A robot's aluminium upper arm is screwed to the elbow's reducer by two rows of three M10 socket screws. Steel heads on cast aluminium sink in with time and the joint goes slack. Design what goes between them, one for each row.

From the middle screw, the others are 20 mm to either side in a straight line. The arm has ø11 mm holes there, in the flat floor of a milled recess 26 mm wide and 66 mm long with round ends. Each screw has a conical spring washer of ø16 mm under its head.

The reducer's peak torque is 412 N m and passes by friction alone. The six screws' distances from the axis add up to 0.199 m, so with a friction of 0.15 each must clamp at least 412 / (0.15 × 0.199) = 13.8 kN; fitters will tighten further. 800 a year.

One plate under three screws spreads their load and can't turn as they are tightened. Directly under a ø16 washer the aluminium would bear 13 800 / 106 mm² = 130 MPa at the least clamping force, and would yield soon after. The plate offers about 376 mm² for each screw, which makes it 37 MPa and leaves room for firmer tightening.

It is 5 mm thick. The force spreads at about 45°, from ø16 at the washer to ø26 at the aluminium, so the plate's full 24 mm width works. A thinner one would press mainly round the holes.

The outline is a strip with round ends, 64 × 24 mm, which drops into the recess with 1 mm all round. The three ø11 holes match the arm's.

S355 stands the pressure of the washers. The plate is laser-cut, tumbled so that no burr lifts it off its seat, and blackened.

The model, in OpenSCAD:

```openscad
// J3 bolt plate.

$fn = 96;

CLEAR = 11;
J3_BOLT_PITCH = 20;
BOLT_PLATE = 5;
J3_PLATE_R = 12;

eps = 0.01;

difference() {
    linear_extrude(BOLT_PLATE)
        hull()
            for (k = [-1, 1])
                translate([0, k * J3_BOLT_PITCH])
                    circle(J3_PLATE_R);

    for (k = [-1, 0, 1])
        translate([0, k * J3_BOLT_PITCH, -eps])
            cylinder(d = CLEAR, h = BOLT_PLATE + 2 * eps);
}
```
